- Sits in the bottom of a screw cap and closes the end of a rubber cable seal round the cable. The cap turns; this part and the seal should stand still, so that the rubber isn't twisted.
- Datum: the cap's floor, lengths toward the seal.
- Cap: 14 mm bore, 10.4 mm hole in the floor.
- Seal: its end is 12.5 mm across with a 9.2 mm bore. With the cap home, the end lies 0.3 mm from the floor and the seal's wider shoulder at 5.2 mm.
- Cable jackets from 8.7 to 10.2 mm pass through, and the seal must close on the thinnest.
- −40 to 125 °C, V-0.
- 100,000 a year.

Pushing a cone along the seal turns the cap's thrust into a squeeze on the cable. The ring is 4 mm long, which leaves 1.2 mm to the seal's shoulder. Its cone opens to 12.8 mm, so the 12.5 mm end starts in it freely on a thin jacket, and narrows at 15° to 10.7 mm, still wide enough for the thickest jacket to pass. That jacket swells the end to about 13.3 mm, so closing on it needs a test.

With the cap home, the cone has gone 3.7 mm over the seal. Its diameter there is 12.8 − 2 × 3.7 × tan 15° = 10.8 mm. That presses the seal's end in by over 1 mm across, enough to close a 9.2 mm bore past an 8.7 mm jacket.

The flat back bears on the cap's floor, where the cap can slip. Glass-filled polyamide 6 keeps the thin mouth of the cone stiff. The outside is about 13.8 mm in the 14 mm bore, and a small flat keeps the scar of the moulding gate clear of it.

The part in CadQuery (millimetres):

```python
"""Thrust ring. The cap turns on its back, and its cone closes the seal's end on the cable.

Heights run from the cone's mouth to the back, which lies on the cap's floor: the reverse of the brief's lengths.
"""

from math import radians, tan
import cadquery as cq

RING_D, RING_H, CONE_MOUTH, CONE_ANGLE = 13.8, 4, 12.8, 15
GATE_FLAT, GATE_Z = 6.5, 2.5

r, throat = RING_D / 2, CONE_MOUTH / 2 - RING_H * tan(radians(CONE_ANGLE))
part = (
    cq.Workplane("XZ")
    .polyline([(CONE_MOUTH / 2, 0), (r, 0), (r + 0.03, GATE_Z), (r - 0.15, RING_H), (throat, RING_H)])
    .close()
    .revolve(360, (0, 0, 0), (0, 1, 0))
)

# a flat keeps the gate's scar off the cap's bore
flat = cq.Workplane("XY", origin=(0, GATE_FLAT, GATE_Z)).box(RING_D, 1, RING_H, centered=(True, False, False))

result = part.cut(flat)
```
